- Upper half of a spray drone's arm-end body: carries the motor, grips the arm tube, roofs the controller. 20,000 a year.
- Datum: motor axis at the seam; Z up, X towards the aircraft; mm.
- Tube: 30 diameter along X, end at x = 50. Rivet 3.2 on top at x = 63.6. M3 clamp screws from above at x = 75 and 84, y = ±20.3.
- Motor: 39 foot at z = 8.7, 18 pilot 1.2 deep, four M4 on a 30 circle at 45°, 2 dowel at (-15, 0). Rotor 70 across above z = 12.5. Leads at x = 24, y = 0 and ±12, in grommets for 6 holes.
- Lower half: 2 dowels (20.6, ±25.2); M2.5 screws (-21.75, ±22.3), (36.75, ±15.3); gasket 1 × 1.25.
- Boards (x -32 to 37, y ±20): seats at z = 0, M2 at x = -11.5 and 17.5, y = ±17.2; components reach z = 5.5.
- 108 N lift, 3.1 N m; hosed, IPX6 inside; motor breathes from below.

Deck, bosses, ducts and half a clamp in one piece, 20,000 times a year, means die casting. I use A380, with 1.2° of draft outside and 2.5° on cores, and machine only the seam, gasket groove, motor pad, holes and tube socket. Paint covers the rest.

The room's ceiling is at 6 mm, 0.5 mm over the tallest component. The deck above it is 2 mm thick, 2.7 mm under the motor's foot and 1.3 mm under its pilot. The M2.5 holes are blind, with 1 mm of deck left over the drill point where they lie under the motor. The gasket groove is 1 mm deep and leaves 0.25 mm to squeeze.

Lift gives 108 N × 69.5 mm = 7.5 N m about the middle of a 39 mm grip. The neck therefore widens into the motor seat with 35 mm blends. The socket is cast 0.3 mm small a side and bored to 30.1 mm; the step left behind stops the tube. The rivet hole is 3.3 mm: a 3.2 mm blind rivet may measure 3.28 mm, 0.08 mm too thick for a hole of its nominal size. Openings on both sides of the room let air up to the motor.

CAD program (CadQuery, mm):

```python
"""Motor mount."""

import math
import cadquery as cq

SEAM_Z = 19  # here only a height above the whole part; the seam itself is at z = 0
DRAFT, CORE_DRAFT = 1.2, 2.5
SEAT_R, NECK_HALF, NECK_BLEND, MOUTH_X = 35, 18.5, 35, 89
NOSE_R, NOSE_HALF, NOSE_CORNER, NOSE_BLEND = 45, 20, 2.5, 4
SEAT_H, NOSE_H, CUP_R, DECK_H, CEILING_H = 12, 4.3, 32.8, 8, 6
FIN_H = 15
FIN_PITCH, FIRST_SLOT_X, SLOT_COUNT, SLOT_W, SLOT_H, SLOT_CORNER = 4.5, -26.25, 26, 2.8, 5, 0.8
SLOT_XS = [FIRST_SLOT_X + FIN_PITCH * k for k in range(SLOT_COUNT)]
NOSE_EDGE, FLANK_ROUND = 0.5, 3
CREST_X, CREST_H, SHOULDER_H, SHOULDER_HALF, FLANK_H, SPINE_W = 38.3, 13.2, 12.6, 12.4, 11, 1.6
TUBE_BORE, BARREL_R, BARREL_X, TUBE_STOP_X = 30.1, 17.2, 47.6, 49.5
BORE_STOCK, BORE_END_X = 0.3, 50  # the socket is cast small and bored; the tube stops on the step that is left
MOUTH_LEAD, WINDOW_RAMP, LUG_ROOT = 0.6, (1, 0.35), 0.5  # lead-in of the mouth, length and depth of the ramp behind each window, fillet
SLIT_HALF, SLIT_X = 1, 52.5
LUG_XS = (75, 84)
LUG_Y = 20.3
LUG_WEB_Y = 20
LUG_R = 3.5
UPPER_LUG_H = 4.4
LUGS = [(x, s * LUG_Y) for s in (-1, 1) for x in LUG_XS]
WINDOW_XS, WINDOW_W, WINDOW_L = (56.8, 70.4, 83), 5.8, 16.5
RIVET_X, RIVET_D, RIVET_PAD_D = 63.6, 3.3, 6.6  # hole for a 3.2 mm blind rivet, which may measure 3.28
ROOM_FRONT_R, ROOM_CORNER = 41, 2
ROOM_SIDE = [(-50, 16.5), (-20, 16.5), (-15.5, 21), (21.5, 21), (32, 10.5), (45, 10.5)]
FLOOR_H = 9
GROOVE_OUT = 1.65
GROOVE_W = 1.5
GROOVE_DEEP = 1
CASE_SCREWS = [(x, s * y) for x, y in ((SLOT_XS[1], 22.3), (SLOT_XS[14], 15.3)) for s in (-1, 1)]
CASE_THREAD = 5.7
CASE_DRILL = 6.4
NECK_CORES, NECK_CORE_D, NECK_CORE_H = [(32.4, s * 17.2) for s in (-1, 1)], 3.2, 8  # they core out the neck beside the case screws
DUCT_Y = 25
DUCT_R = 32.2
DUCT_CORNER = 1.5
MOTOR_PAD_D = 40
MOTOR_PAD_H = 8.7
PILOT_D = 18
PILOT_FLOOR = 7.3
MOTOR_PCD = 30  # motor face: 4 x M4 on a 30 mm circle
PHASE_HOLES = [(24, y) for y in (-12, 0, 12)]
PHASE_HOLE_D = 6
DOWEL_D = 2
DOWEL_SUNK = 3.5
DOWEL_PLAY_D = 2.2
DOWEL_DRILL = 1.8
DOWEL_EDGE = 0.2
REAM_PAST = 0.6
SEAM_DOWELS = [(20.6, s * 25.2) for s in (-1, 1)]  # they line up the two halves of the tube's socket
MOTOR_DOWEL = (-MOTOR_PCD / 2, 0)  # it turns the motor so that its leads meet their grommets
BOARD_SCREWS = [(x, s * 17.2) for x in (-11.5, 17.5) for s in (-1, 1)]
BOARD_BOSS_D, BOARD_THREAD, BOARD_DRILL = 4.6, 4.8, 6


def polar(r, angle):
    return r * math.cos(math.radians(angle)), r * math.sin(math.radians(angle))


def lean(height, angle):
    return height * math.tan(math.radians(angle))


def both_sides(side):
    """Corners of an outline that is symmetric about X, anticlockwise."""
    return [(x, -y) for x, y in side] + side[::-1]


def reach(r, y):
    """How far along X a circle about the origin is at y."""
    return math.sqrt(r**2 - y**2)


def rounded(wire, radius, *stations):
    """The outline with its corners at these X stations rounded."""
    return wire.fillet2D(radius, [v for v in wire.Vertices() if any(abs(v.X - x) < 0.001 for x in stations)])


MOTOR_SCREWS = [polar(MOTOR_PCD / 2, 45 + 90 * k) for k in range(4)]


def drafted(plan, start, end, angle, edge=0):
    """A prism with the plan's size at height start that narrows toward height end, where its edge may be rounded."""
    prism = plan.extrude(abs(end - start), taper=angle)
    if edge:
        prism = prism.faces(">Z").edges().fillet(edge)
    if end < start:
        prism = prism.mirror("XY")
    return prism.translate((0, 0, start))


def discs(places, radius):
    return cq.Workplane("XY").pushPoints(places).circle(radius)


def pads(places, length, width, corner):
    pad = cq.Sketch().rect(length, width).vertices().fillet(corner)
    return cq.Workplane("XY").pushPoints(places).placeSketch(pad)


def holes(places, d, deep):
    return discs(places, d / 2).extrude(deep)


def tapped(places, d, pitch, thread, drilled):
    """Blind tapped holes along +Z, each with its core hole and the drill's point."""
    core = (d - pitch) / 2
    hole = turned([(0, 0), (d / 2, 0), (d / 2, thread), (core, thread), (core, drilled), (0, drilled + lean(core, 31))]).val()
    return cq.Workplane("XY").pushPoints(places).eachpoint(lambda loc: hole.moved(loc))


def reamed(places, d, deep):
    """Blind reamed holes along +Z, each with the end of its drilled hole and the drill's point."""
    core, drilled = DOWEL_DRILL / 2, deep + REAM_PAST
    hole = turned(
        [(0, 0), (d / 2 + DOWEL_EDGE, 0), (d / 2, DOWEL_EDGE), (d / 2, deep), (core, deep), (core, drilled), (0, drilled + lean(core, 31))]
    ).val()
    return cq.Workplane("XY").pushPoints(places).eachpoint(lambda loc: hole.moved(loc))


def keyhole():
    """Outline of both halves at the seam."""
    front, waist = -reach(NOSE_R, NOSE_HALF), -reach(SEAT_R, NOSE_HALF)
    neck, mouth = reach(SEAT_R, NECK_HALF), MOUTH_X + 0.3
    wire = (
        cq.Workplane("XY")
        .moveTo(front, NOSE_HALF)
        .threePointArc((-NOSE_R, 0), (front, -NOSE_HALF))
        .lineTo(waist, -NOSE_HALF)
        .threePointArc((0, -SEAT_R), (neck, -NECK_HALF))
        .lineTo(mouth, -NECK_HALF)
        .lineTo(mouth, NECK_HALF)
        .lineTo(neck, NECK_HALF)
        .threePointArc((0, SEAT_R), (waist, NOSE_HALF))
        .close()
        .val()
    )
    wire = rounded(wire, NECK_BLEND, neck)
    wire = rounded(wire, NOSE_BLEND, waist)
    wire = rounded(wire, NOSE_CORNER, front)
    return cq.Workplane(obj=wire).toPending()


def room_plan(out=0):
    front = -reach(ROOM_FRONT_R, ROOM_SIDE[0][1])
    side = [(front, ROOM_SIDE[0][1])] + ROOM_SIDE[1:]
    outline = both_sides(side)
    wire = (
        cq.Workplane("XY")
        .moveTo(*outline[-1])
        .threePointArc((-ROOM_FRONT_R, 0), outline[0])
        .polyline(outline[1:-1], includeCurrent=True)
        .close()
        .val()
    )
    inward = [side[1][0], side[4][0]]
    wire = rounded(wire, ROOM_CORNER, *[x for x, y in side if x not in inward])
    wire = rounded(wire, 2 * ROOM_CORNER, *inward)
    if out:
        wire = wire.offset2D(out)[0]
    return cq.Workplane(obj=wire).toPending()


def duct_plan():
    plan = cq.Sketch().circle(DUCT_R).rect(2 * SEAT_R, 2 * DUCT_Y, mode="s").vertices().fillet(DUCT_CORNER)
    return cq.Workplane("XY").placeSketch(plan)


def fin_slots(places):
    top = SLOT_W / 2 + lean(SEAM_Z - SLOT_H, DRAFT)
    section = (
        cq.Sketch()
        .polygon([(-SLOT_W / 2, SLOT_H), (SLOT_W / 2, SLOT_H), (top, SEAM_Z), (-top, SEAM_Z), (-SLOT_W / 2, SLOT_H)])
        .vertices("<Y")
        .fillet(SLOT_CORNER)
    )
    return cq.Workplane("XZ").pushPoints([(x, 0) for x in places]).placeSketch(section).extrude(SEAT_R + 1, both=True)


def roof(start, end, height):
    """All that lies under the shoulder line of the neck between two stations; its ends lean in."""
    fall = (height - FLANK_H) / (NECK_HALF - SHOULDER_HALF)
    eave = height - fall * (DUCT_R - SHOULDER_HALF)
    return (
        cq.Workplane("YZ", origin=(start - 1, 0, 0))
        .polyline([(-DUCT_R, -2), (DUCT_R, -2), (DUCT_R, eave), (SHOULDER_HALF, height), (-SHOULDER_HALF, height), (-DUCT_R, eave)])
        .close()
        .extrude(end - start + 2)
        .intersect(drafted(pads([((start + end) / 2, 0)], end - start, 3 * SEAT_R, 1), -2, SEAM_Z, DRAFT))
    )


def flank_corners():
    """What is taken off to round the outer corner of the clamp's fins."""
    side = NECK_HALF - lean(FLANK_H, DRAFT) + 0.1
    fall = (SHOULDER_H - FLANK_H) / (NECK_HALF - SHOULDER_HALF)
    station = (SLOT_XS[16], 0, 0)
    kept = (
        cq.Sketch()
        .polygon([(-side, -1), (side, -1), (side, FLANK_H + 0.15), (0, FLANK_H + 0.15 + fall * side), (-side, FLANK_H + 0.15), (-side, -1)])
        .vertices(">>Y[1]")
        .fillet(FLANK_ROUND)
    )
    return (
        cq.Workplane("YZ", origin=station)
        .moveTo(0, (SLOT_H + FIN_H) / 2)
        .rect(2 * (side + 2), FIN_H - SLOT_H)
        .extrude(MOUTH_X)
        .cut(cq.Workplane("YZ", origin=station).placeSketch(kept).extrude(MOUTH_X))
    )


def jaw():
    """Barrel of the clamp, with the square shoulders that its fins stand on."""
    station = (BARREL_X - 1, 0, 0)
    foot = SHOULDER_HALF + lean(SHOULDER_H, DRAFT)
    shoulders = (
        cq.Workplane("YZ", origin=station)
        .polyline([(-foot, 0), (foot, 0), (SHOULDER_HALF, SHOULDER_H), (-SHOULDER_HALF, SHOULDER_H)])
        .close()
        .extrude(MOUTH_X)
    )
    return (
        cq.Workplane("YZ", origin=station)
        .circle(BARREL_R)
        .extrude(MOUTH_X)
        .union(shoulders)
        .intersect(drafted(pads([(MOUTH_X, 0)], 2 * (MOUTH_X - BARREL_X), 3 * SEAT_R, 1), 2, SEAM_Z, DRAFT))
        .intersect(blank())
    )


def blank():
    below = cq.Workplane("XY").box(4 * MOUTH_X, 4 * SEAT_R, 2, centered=(True, True, False)).translate((0, 0, -2))
    return drafted(keyhole(), -1, SEAM_Z, DRAFT).cut(below)


def lugs(height):
    bars = cq.Workplane("XY").pushPoints([(x, 0) for x in LUG_XS]).slot2D(2 * LUG_Y + 2 * LUG_R, 2 * LUG_R, 90)
    web = cq.Workplane("XY").moveTo(sum(LUG_XS) / 2, 0).rect(LUG_XS[1] - LUG_XS[0], 2 * LUG_WEB_Y)
    return drafted(bars, SLIT_HALF / 2, height, DRAFT).union(drafted(web, SLIT_HALF / 2, height, DRAFT))


def screw_room(height):
    """Room for the clamp screws and their key between the fins."""
    return drafted(discs(LUGS, LUG_R - 0.2), SEAM_Z, height, DRAFT, LUG_ROOT)


def windows():
    plan = cq.Workplane("XY").pushPoints([(x, 0) for x in WINDOW_XS]).slot2D(WINDOW_L + 0.3, WINDOW_W + 0.3, 90)
    return drafted(plan, SEAM_Z, FLOOR_H, CORE_DRAFT)


def tube_room():
    """The tube's socket as cast, with its lead-in, a ramp behind each window that lifts the tube's edge, and the slit between the jaws."""
    bore, (run, rise), mouth = TUBE_BORE / 2, WINDOW_RAMP, MOUTH_X - MOUTH_LEAD
    cast = bore - BORE_STOCK
    ramps = cq.Workplane("XZ")
    for x in WINDOW_XS:
        edge = x - WINDOW_W / 2
        ramps = ramps.polyline([(edge - 2 * run, bore - rise), (x, bore - rise), (x, bore + rise), (edge, bore + rise)]).close()
    ramps = ramps.revolve(360, (0, 0, 0), (1, 0, 0)).intersect(
        drafted(pads([(MOUTH_X, 0)], 2 * MOUTH_X, WINDOW_L - WINDOW_W + 2, 1), 0, SEAM_Z, CORE_DRAFT)
    )
    slit_l = MOUTH_X - SLIT_X + 6
    slit = cq.Workplane("XY").moveTo(SLIT_X - 1 + slit_l / 2, 0).rect(slit_l, 2 * (LUG_Y + 2 * LUG_R))
    return (
        cq.Workplane("XZ")
        .polyline([(TUBE_STOP_X - 1, 0), (mouth + 1.5, 0), (mouth + 1.5, bore + 1.5), (mouth - BORE_STOCK, cast), (TUBE_STOP_X - 1, cast)])
        .close()
        .revolve(360, (0, 0, 0), (1, 0, 0))
        .union(ramps)
        .intersect(drafted(pads([((TUBE_STOP_X + MOUTH_X + 2) / 2, 0)], MOUTH_X + 2 - TUBE_STOP_X, 2 * SEAT_R, 1), -1, SEAM_Z, DRAFT))
        .union(drafted(slit, -1, SLIT_HALF, 35))
    )


def socket_bore():
    """The seat of the arm tube, bored in each half from its seam and dowel holes."""
    return cq.Workplane("YZ", origin=(BORE_END_X, 0, 0)).circle(TUBE_BORE / 2).extrude(MOUTH_X)


def mount_hollows():
    """What the die forms from the seam side of the motor mount."""
    bosses = (
        cq.Workplane("XY")
        .pushPoints([(x, y + math.copysign(2.5, y)) for x, y in BOARD_SCREWS])
        .slot2D(5 + BOARD_BOSS_D + 0.6, BOARD_BOSS_D + 0.6, 90)
    )
    room = drafted(room_plan(), -1, CEILING_H, CORE_DRAFT, 0.8).cut(drafted(bosses, CEILING_H + 1, -2, CORE_DRAFT))
    return [room, tube_room(), drafted(discs(NECK_CORES, NECK_CORE_D / 2), -1, NECK_CORE_H, CORE_DRAFT)]


def nose_edges(part):
    """Where the sloping roof of the nose meets its front and sides."""
    return part.edges().filter(
        lambda e: e.Center().x < -SEAT_R / 2 and 1 < e.BoundingBox().zmin < SEAT_H - 0.1 and e.BoundingBox().xmax < 0
    )


def mount_skin():
    """The outside of the motor mount."""
    slope = (SEAT_H - NOSE_H) / (NOSE_R - SEAT_R)
    skin = (
        turned([(0, -2), (NOSE_R + 1, -2), (NOSE_R + 1, NOSE_H - slope), (SEAT_R, SEAT_H), (0, SEAT_H)])
        .union(cq.Workplane("XY").box(SLOT_XS[15], 2 * SEAT_R + 2, SEAT_H + 2, centered=(False, True, False)).translate((0, 0, -2)))
        .union(roof(CREST_X - 0.3, SLOT_XS[16] + 0.5, CREST_H))
        .union(roof(SLOT_XS[16] - 0.5, MOUTH_X + 2, SHOULDER_H))
    )
    cup = drafted(discs([(0, 0)], CUP_R), SEAT_H + 1, DECK_H, CORE_DRAFT, 0.8).cut(
        drafted(discs([(0, 0)], MOTOR_PAD_D / 2), DECK_H - 1, MOTOR_PAD_H, CORE_DRAFT)
    )
    middle, length = (CREST_X + BARREL_X) / 2 + 0.6, BARREL_X - CREST_X
    tunnel = drafted(pads([(middle, 0)], length + 4, 2 * SHOULDER_HALF + 2, 1), 2, DECK_H, DRAFT, 0.8)
    spine = drafted(pads([(middle, 0)], length, SPINE_W + 0.2, 0.4), DECK_H - 1, SHOULDER_H, DRAFT)
    rivet_pad = drafted(discs([(RIVET_X, 0)], RIVET_PAD_D / 2), FIN_H, BARREL_R + 0.2, CORE_DRAFT)
    ducts = drafted(duct_plan(), SEAT_H, -2, CORE_DRAFT)

    part = nose_edges(blank().intersect(skin)).fillet(NOSE_EDGE)
    for tool in (fin_slots(SLOT_XS[15:]), flank_corners()):
        part = part.cut(tool)
    for piece in (tunnel, spine, jaw(), rivet_pad, lugs(UPPER_LUG_H)):
        part = part.union(piece)
    for tool in (screw_room(UPPER_LUG_H), windows(), cup, ducts):
        part = part.cut(tool)
    return part


def seam_ring(width):
    inner = room_plan(GROOVE_OUT - width / 2).extrude(GROOVE_DEEP)
    return room_plan(GROOVE_OUT + width / 2).extrude(GROOVE_DEEP).cut(inner)


def turned(profile):
    """A round piece from the corners of its half section, each (radius, height)."""
    return cq.Workplane("XZ").polyline(profile).close().revolve(360, (0, 0, 0), (0, 1, 0))


part = mount_skin()
for hollow in mount_hollows():
    part = part.cut(hollow)
part = (
    part.cut(socket_bore())
    .cut(seam_ring(GROOVE_W))
    .cut(holes([(0, 0)], PILOT_D, SEAT_H).translate((0, 0, PILOT_FLOOR)))
    .cut(reamed(SEAM_DOWELS, DOWEL_D, DOWEL_SUNK))
    .cut(holes([MOTOR_DOWEL], DOWEL_PLAY_D, SEAT_H).translate((0, 0, PILOT_FLOOR)))
    .cut(holes(MOTOR_SCREWS, 4.5, SEAT_H))
    .cut(holes(PHASE_HOLES, PHASE_HOLE_D, SEAT_H))
    .cut(holes(LUGS, 3.4, SLOT_H))
    .cut(holes([(RIVET_X, 0)], RIVET_D, SEAM_Z))
    .cut(tapped(CASE_SCREWS, 2.5, 0.45, CASE_THREAD, CASE_DRILL))
    .cut(tapped(BOARD_SCREWS, 2, 0.4, BOARD_THREAD, BOARD_DRILL))
)

result = part
```
